- The rear housing of an underwater lamp; two per vehicle, 600 a year.
- Datum: the face where it meets the lamp's head; distances run backward.
- Head: its spigot has a 30.9 mm land with an O-ring of 1.5 mm cord at 3 mm, then an M30 x 1 thread that ends at 14.
- A driver board of 18 mm diameter follows to 19. Behind it the lead needs about 12 mm to bend.
- The 4.5 mm cable comes in at the rear through a gland with an M8 x 1 thread, 6 mm long.
- A clamp of 36 mm bore and 12 mm width grips the housing, centred at 21.
- 1.0 MPa outside, in sea water. The driver warms the air inside.

The clamp fixes the outside at 36 mm, and the contents fix the length: driver and lead end at 31 mm, and a floor of 6 mm gives the gland its full thread, so the can is 37 mm long.

It is bored and threaded from 6061 bar. Aluminium carries the driver's heat to the water, and anodising protects it. The mouth starts with a 31 mm seat, 7 mm deep, for the O-ring; the M30 thread lies behind it and stays dry. A run-out past the thread lets the tool stop.

The thinnest wall is 2.5 mm, at the seat: 1.0 x 18 / 2.5 = 7 MPa. The floor sees 1.24 x 14² / 6² = 7 MPa, about doubled at the gland's hole. Neither decides anything, so the sizes follow the threads. The clamp sits on plain cylinder, with two shallow grooves behind it. The rear edge has a 3 mm chamfer.

CAD program (CadQuery, mm):

```python
"""Lamp can. z runs forward from the middle of the clamp; the face that meets the head, the brief's datum, is at z = 21."""

import cadquery as cq

LAMP_CAN_R = 18
LAMP_REAR = -16
LAMP_JOINT = 21
LAMP_CAN_GROOVES = (-10.5, -8)
LAMP_SEAT_R = 15.5
LAMP_THREAD = 30
MOUTH_THREAD = 16.5  # where the M30 thread ends, from the mouth's face


def threaded_mouth(seat_r, thread, bore_r):
    """From the end face inward: the O-ring's seat, the thread, its run-out."""
    r = thread / 2
    return [(seat_r + 0.4, 0), (seat_r, 1), (seat_r, 7), (r, 7), (r, MOUTH_THREAD), (r - 0.5, MOUTH_THREAD), (r - 0.5, MOUTH_THREAD + 2.5), (bore_r, MOUTH_THREAD + 2.5)]


LAMP_CAN = [(LAMP_CAN_R - 3, LAMP_REAR), (LAMP_CAN_R, LAMP_REAR + 3), (LAMP_CAN_R, LAMP_JOINT)]
LAMP_CAN_BORE = [*[(r, LAMP_JOINT - z) for r, z in threaded_mouth(LAMP_SEAT_R, LAMP_THREAD, 14)], (14, LAMP_REAR + 6), (4, LAMP_REAR + 6), (4, LAMP_REAR)]

result = cq.Workplane("XZ").polyline(LAMP_CAN + LAMP_CAN_BORE).close().revolve(360, (0, 0, 0), (0, 1, 0))

for z in LAMP_CAN_GROOVES:
    groove = cq.Workplane("XY", origin=(0, 0, z - 0.5)).circle(LAMP_CAN_R + 1).circle(LAMP_CAN_R - 0.8).extrude(1)
    result = result.cut(groove)
```
